We need the body of a coolant return rail: a straight, square channel 492 mm long that gathers flow from nine ports and has a tenth for a sensor. Measure from its lower end. The ports' sleeves enter one face on its centreline, the first at 42 mm and the rest every 48 mm, up to 474 mm. Each has a pilot 16.8 mm across and 2.5 mm long, which must not reach into the flow.

Both ends are closed by plugs 31.5 mm square with 2 mm corners; they want about 0.3 mm of play a side. Their flanges will be made to suit your outside, which may be up to 42 mm square. The opposite face rests on flat mountings. Sleeves, plugs and mountings are all TIG-welded to the channel.

Proof pressure is 20.7 bar, without yielding. The coolant is 25% propylene glycol at up to 65 °C, in a loop with copper parts, for ten years. Quantity: 600 a year.

The plugs set the bore at 32.1 mm, and pressure sets the wall. Each side acts as a strip fixed at its corners. With 3 mm, 2.07 MPa gives 142 MPa of bending and 11 MPa of tension, against a yield of 205 MPa for annealed 304 stainless steel. A 2.5 mm wall would reach about 212 MPa, and the pilots would end level with the bore.

That makes the outside 38.1 mm, a stock size. I choose 304 because aluminium would suffer beside copper. It is bought dual-certified as 304/304L: the low carbon guards the welds against corrosion, and the yield stays at 205 MPa. Cold-drawn tube comes with tight corners, here 2 mm.

The tube is sawn square and drilled in one set-up, since all ten holes lie in one face. They are 17 mm across, which gives the pilots 0.1 mm a side: enough to drop in, close enough to hold the pitch. The drill goes through the near wall only. The tube has no other features.

CAD program (CadQuery, mm):

```python
"""Return tube."""

import cadquery as cq

SIDE, CORNER = 38.1, 2
WALL = 3  # the bore's corners are drawn sharp
BORE = SIDE - 2 * WALL
PITCH = 48  # open rack, 1 OU
RETURN_PORTS = 10
END = 42  # tube end to the nearest socket
SPARE_END = 18  # the same at the return rail's tenth socket, a spare for a sensor
RETURN_LENGTH = END + (RETURN_PORTS - 1) * PITCH + SPARE_END
TUBE_HOLE = 17


def stations(count):
    """Where the sockets stand along a tube."""
    return [END + i * PITCH for i in range(count)]


length = RETURN_LENGTH
ports = RETURN_PORTS

bore = cq.Workplane("YZ").rect(BORE, BORE).extrude(length)

result = (
    cq.Workplane("YZ")
    .rect(SIDE, SIDE)
    .extrude(length)
    .edges("|X")
    .fillet(CORNER)
    .cut(bore)
    .copyWorkplane(cq.Workplane("XY", origin=(0, 0, SIDE / 2)))
    .pushPoints([(x, 0) for x in stations(ports)])
    .hole(TUBE_HOLE, depth=2 * WALL)
)
```
